Two uprights, 96 mm apart, carry the screen of a wheeled robot; this is one of them, and 24 are needed a year. Measure from its lower end.

- Foot: a split clamp with a 25 mm bore grips it from 10 to 110 mm. A 5 mm pin crosses it at 62 mm and bears the robot when it is lifted: 65 N an upright.
- Head: bushes of 25.3 mm bore between 836 and 911 mm, and an M5 bolt across at 915 mm, parallel to the pin. The head's socket ends at 926 mm.
- The pair takes a push of 13 N fore and aft, or 25 N sideways, at 863 mm. The screen should move no more than about 3 mm fore and aft.
- Leads run up inside, with plugs up to 6 mm thick that must pass pin and bolt.
- It is in plain view, and wiped with disinfectant.

Clamp and bushes call for 25 mm outside, so wall and material are left to choose. I take 6061-T6 tube with a 1.5 mm wall, a stock size. Its 22 mm bore leaves 8.5 mm on each side of the pin, enough for a 6 mm plug.

Fore and aft, each tube takes 6.5 N at 753 mm above the clamp: 4.9 N m over 614 mm³, or 8 MPa. Their bending moves the screen by 13 x 753³ / (3 x 69,000 x 15,350) = 1.7 mm. Steel would be stiffer, but would add about half a kilogram a tube high up, where weight helps to tip the robot.

The tube is sawn to 925 mm, 1 mm short of the socket's end. Both cross holes are drilled in one jig, so they lie parallel: 5.1 mm for the pin and 5.2 mm for the bolt. Sharp edges would cut the leads as they are pulled through, so the ends have 0.3 mm chamfers, inside and out. The holes are deburred by hand by as much, also inside and out, which the model doesn't show. That leaves 0.9 mm of each wall to bear on the pin: 65 / (2 x 0.9 x 5) is only 7 MPa. Polishing gives a smooth surface that wipes clean, but bare aluminium doesn't stand up to every disinfectant: chlorine and alkaline ones stain and pit it. So the tube is also clear anodised, 10 µm thick, after drilling, deburring and polishing; that adds only about 0.01 mm to its diameter. Even then, strongly alkaline cleaners must be kept off it, and chlorine wiped off with water; the robot's cleaning instructions must say so.

The part in FreeCAD (millimetres):

```python
"""Mast tube, clear anodised after drilling, deburring and polishing."""

import FreeCAD as App
import Part
from FreeCAD import Vector

DECK_Z = 270
TUBE_D = 25
TUBE_WALL = 1.5
TUBE_L = 925
TUBE_Z = 262
GASKET_FITTED = 2
FOOT_Z = DECK_Z + GASKET_FITTED
FOOT_PIN_D = 5
FOOT_PIN_Z = 52
HEAD_Z = 1125
CROSS_BOLT_Z = 52
CROSS_HOLE = 5.2
TUBE_HOLES = ((FOOT_PIN_D + 0.1, FOOT_Z + FOOT_PIN_Z - TUBE_Z), (CROSS_HOLE, HEAD_Z + CROSS_BOLT_Z - TUBE_Z))  # diameter, from the lower end
SMALL_EDGE = 0.3  # keeps the ends from cutting the leads
X = Vector(1, 0, 0)


def rod(d, start, way, length):
    """A cylinder from a point along a direction."""
    return Part.makeCylinder(d / 2, length, start, way)


def ring(d, bore, length, edge=0.0):
    part = Part.makeCylinder(d / 2, length).cut(Part.makeCylinder(bore / 2, length))
    if edge:
        part = part.makeChamfer(edge, [e for e in part.Edges if isinstance(e.Curve, Part.Circle)])
    return part


tube = ring(TUBE_D, TUBE_D - 2 * TUBE_WALL, TUBE_L, SMALL_EDGE)
for d, z in TUBE_HOLES:
    tube = tube.cut(rod(d, Vector(-TUBE_D, 0, z), X, 2 * TUBE_D))  # deburred by hand, inside and out

result = tube
Part.show(result)
```
